On the right side of a patrol robot, a bare suspension arm runs back from a rounded wheel guard, and this cover makes the two look like one form. Positions are rearward and upward from the front axle, with distances outboard from the robot's mid-plane. The arm plate lies 101 to 110.5 mm out, with M4 threads at (96, 64) and (132, 58). Its upper edge follows a 25 mm radius about (92, 58), its lower edge a 38 mm hollow about (97, 5). The guard has a radius of 75 mm about the axle and reaches 119 mm out, with its outer edge rounded by 8 mm. A 56 mm bearing flange stands on the plate at (187, 46). The chassis, past which the arm swings, ends 94 mm out. Expect knocks from shoes. Ten are needed a year, painted.

The cover is a shallow shell wrapped round three circles, so it swells over the arm and has no corner. I print it in PETG with 2.4 mm walls, outer face down, and paint it. A tool would never pay at ten a year.

It spans 97 to 117 mm outboard. That leaves 3 mm to the chassis as the arm swings, and sets the face 2 mm behind the guard's. The front is cut to a 75.5 mm radius, a gap of 0.5 mm to the guard, which opens to about 3 mm at the face because the guard's edge is rounded. The rear round ends about 1 mm short of the bearing flange.

The skirt reaches past the plate, so the arm's outline is cut out of it with 0.7 mm to spare. Two M4 screws sit in wells and clamp 3 mm floors on the plate. The outer edge is rounded by 6 mm against shoes, except along the front cut, where it is only blunted by 0.6 mm and lies behind the guard's face.

The model, in build123d:

```python
"""Right knee cover. Here x runs rearward, y up from the floor and z to the robot's left; the comments call them y, z and x.
The front axle is at x = -272, y = 70, and z = 0 is the robot's mid-plane."""

import math
from build123d import *

PLATE = 9.53
WALL = 2.4  # printed covers
CLEAR = {3: 3.4, 4: 4.5, 5: 5.5, 6: 6.6}
WHEEL_D, OMNI_D = 127, 140
AXLE_Z, FRONT_Z, FRONT_Y = WHEEL_D / 2, OMNI_D / 2, -272
ROCKER_Y, ROCKER_Z, ROCKER_X = -85, 116, 101  # x of the rocker's inner face
BOGIE_Y, BOGIE_Z, BOGIE_ARM = 78, 120, 103  # a bogie's pivot, at the top of its arch, and how far each axle lies from it: both wheels carry alike
BOGIE_DROP = BOGIE_Z - AXLE_Z
LINK_Y, LINK_Z, TAIL_R = 116, 100, 14  # a link's lower eye, on the rocker's tail
MIDDLE_UP = 13
PIVOT_FLANGE_D = 56
FLANGE_D = 46
STOP_R = 45
STOP_ANGLE = 205
STOP_BOSS_R = 13
MOTOR_D = 42
GUARD_R = 75
KNEE = [(-215, 100, 28), (-148, 112, 34), (-188, 146, 42)]  # y, z, radius of the knee cover's outline
KNEE_IN, KNEE_OUT, KNEE_ROUND, KNEE_SCREWS = 97, 117, 6, [(-176, 134), (-140, 128)]


def polar(radius, degrees):
    return radius * math.cos(math.radians(degrees)), radius * math.sin(math.radians(degrees))


def wrapped(circles, grow=0.0):
    """The face that a taut band encloses when it runs anticlockwise round circles (x, y, radius); a negative radius is a hollow."""
    rounds = [(Vector(x, y), r + grow) for x, y, r in circles]
    normals = []
    for (a, ra), (b, rb) in zip(rounds, rounds[1:] + rounds[:1]):
        normals.append(math.atan2((b - a).Y, (b - a).X) - math.acos((ra - rb) / (b - a).length))
    edges = []
    for k, (centre, r) in enumerate(rounds):
        on = lambda angle, c=centre, radius=r: c + Vector(math.cos(angle), math.sin(angle)) * radius
        turn = (normals[k] - normals[k - 1]) % math.tau - (math.tau if r < 0 else 0)
        edges.append(Edge.make_three_point_arc(on(normals[k - 1]), on(normals[k - 1] + turn / 2), on(normals[k])))
        edges.append(Edge.make_line(on(normals[k]), on(normals[k], *rounds[(k + 1) % len(rounds)])))
    return Face(Wire(edges))


UP, DOWN = (Align.CENTER, Align.CENTER, Align.MIN), (Align.CENTER, Align.CENTER, Align.MAX)


def holes(spots, diameter, depth, on=Location()):
    """Holes that go in along -z of the plane on."""
    with Locations(*[on * (spot if isinstance(spot, Location) else Pos(*spot)) for spot in spots]):
        Cylinder(diameter / 2, depth, align=DOWN, mode=Mode.SUBTRACT)


def top(z):
    return Pos(0, 0, z)


def edges_at(part, z):
    return part.edges().filter_by_position(Axis.Z, z - 0.01, z + 0.01)


BOGIE_AXLES = [(side * BOGIE_ARM, -BOGIE_DROP) for side in (-1, 1)]
WELL_D, WELL_FLOOR = 8.6, 3  # the screws of the covers sit at the bottom of wells


def screw_wells(spots, seat, face):
    """Hollow bosses from a cover's face down to the plate that carries it."""
    with Locations(*[(*spot, seat) for spot in spots]):
        Cylinder(WELL_D / 2 + 1.8, face - seat - 1, align=UP)
    holes(spots, WELL_D, face - seat - WELL_FLOOR + 5, top(face + 5))
    holes(spots, CLEAR[4], face - seat, top(face))


def make_left_knee_cover():
    """Fairs the rocker's front arm into the guard."""
    with BuildPart() as room:
        extrude(top(KNEE_IN) * wrapped(KNEE, -WALL), KNEE_OUT - KNEE_IN - WALL)
        fillet(edges_at(room, KNEE_OUT - WALL), KNEE_ROUND - WALL)
    with BuildPart() as cover:
        extrude(top(KNEE_IN) * wrapped(KNEE), KNEE_OUT - KNEE_IN)
        fillet(edges_at(cover, KNEE_OUT), KNEE_ROUND)
        add(room.part, mode=Mode.SUBTRACT)
        holes([(FRONT_Y, FRONT_Z)], 2 * GUARD_R + 1, KNEE_OUT, top(KNEE_OUT))
        fillet(cover.faces().sort_by_distance((FRONT_Y, FRONT_Z, KNEE_OUT))[0].edges().filter_by_position(Axis.Z, KNEE_IN + 1, KNEE_OUT + 1), 0.6)
        extrude(top(KNEE_IN) * wrapped(rocker_outline(), 0.7), ROCKER_X + PLATE + 0.7 - KNEE_IN, mode=Mode.SUBTRACT)
        screw_wells(KNEE_SCREWS, ROCKER_X + PLATE, KNEE_OUT)
    return cover.part


BOSS_R = PIVOT_FLANGE_D / 2 + 2
BOGIE_STOP = tuple(Vector(BOGIE_Y, BOGIE_Z) + Vector(*polar(STOP_R, STOP_ANGLE)))[:2]


def rocker_outline():
    """y, z, radius; it arches over the middle motor's highest place."""
    motor = Vector(BOGIE_Y, BOGIE_Z) + Vector(*BOGIE_AXLES[0]).rotate(Axis.Z, -MIDDLE_UP)
    return [(FRONT_Y, FRONT_Z, 18), (-175, 75, -38), (ROCKER_Y, ROCKER_Z, BOSS_R), (motor.X, motor.Y, -MOTOR_D / 2 - 4),
            (*BOGIE_STOP, STOP_BOSS_R), (LINK_Y, LINK_Z, TAIL_R), (BOGIE_Y, BOGIE_Z, FLANGE_D / 2 + 3), (-35, 125, 38), (-180, 128, 25)]


left = make_left_knee_cover()
with BuildPart() as cover:
    add(left)
    mirror(about=Plane.XY, mode=Mode.REPLACE)

result = cover.part
```
